One stud carries the pressure plate of a steriliser's door. Distances run forward from the front face of a stainless 304 pad, 100 mm across, which is part of the plate:

- the plate's own rim, which faces the felt: reaches forward to 23 mm
- felt with a 25 mm hole: 24 to 27 mm
- liner sheet with a 28 mm hole: 27 to 29 mm
- steel block of the door's beam, threaded M20 × 1.5 right through: 29 to 59 mm, with an M6 set screw entering from the side at 44 mm
- plastic cover: from 66 mm

The plate with its stud is turned in the block to set how hard the gasket is squeezed, and must be able to move closer to the block. The set screw then keeps it.

Steam pushes the plate toward the block with 12.5 kN, and with three times that in the proof test. Under vacuum, room air pulls it the other way with up to 5.2 kN. The plate reaches 138 °C. Quantity: 1,500 a year.

The stud has to join the pad for good and still screw in the block. I turn it in one piece from stainless 304, the pad's own steel, so the two weld well.

A foot of 40 × 5 mm stands on the pad. Its edge gives 126 mm of weld, so the vacuum's pull is 5,200 N / 126 mm = 41 N per millimetre. Next comes a 24 mm neck, which ends 3 mm short of the felt.

The M20 × 1.5 thread runs from 24 to 57 mm. That puts 28 mm of it in the block and leaves 5 mm behind, for moving the plate nearer. The plate can't use it all: its rim meets the felt after 1 mm, and would meet the liner after 4 mm if the felt were crushed flat. One turn shifts it by 1.5 mm. As drawn, the end is 2 mm inside the block's front. With the plate 4 mm nearer it would stand 2 mm out, still 5 mm short of the cover.

Between neck and thread a 3 mm relief, 17.8 mm across, lets the threading tool run out. It is the thinnest place: 12,500 N / 249 mm² = 50 MPa, or 151 in the proof test. A 1.5 mm chamfer starts the thread.

The model, in build123d:

```python
"""Door boss. z = 0 is the pad's front face, and forward is -z. DISH_Y and STUD_END are counted from the cabinet's front."""

from build123d import *

Z = Vector(0, 0, 1)
UP = (Align.CENTER, Align.CENTER, Align.MIN)
STUD_D = 20
STUD_END = -50
DISH_T = 3
DISH_Y = -16
DISH_H = 36
PAD_T = 10
HUB_D = 40
NECK_D = 24
PAD_Y = DISH_Y + DISH_H - DISH_T - PAD_T
STUD_STEPS = [(HUB_D, -5, 0), (NECK_D, -21, -5), (17.8, -24, -21), (STUD_D, STUD_END - PAD_Y, -24)]


def facing(point, way, x_dir=None):
    return Plane(Vector(point), x_dir=x_dir, z_dir=way).location if x_dir else Plane(Vector(point), z_dir=way).location


def rods(d, way, length, points, mode=Mode.ADD):
    with Locations(*[facing(p, way) for p in points]):
        Cylinder(d / 2, length, align=UP, mode=mode)


def turned(*steps):
    """Steps (diameter, from, to) along z."""
    for d, start, end in steps:
        rods(d, Z, end - start, [(0, 0, start)])


with BuildPart() as part:
    turned(*STUD_STEPS)
    chamfer(part.edges().sort_by(Axis.Z)[0], 1.5)

result = part.part
```
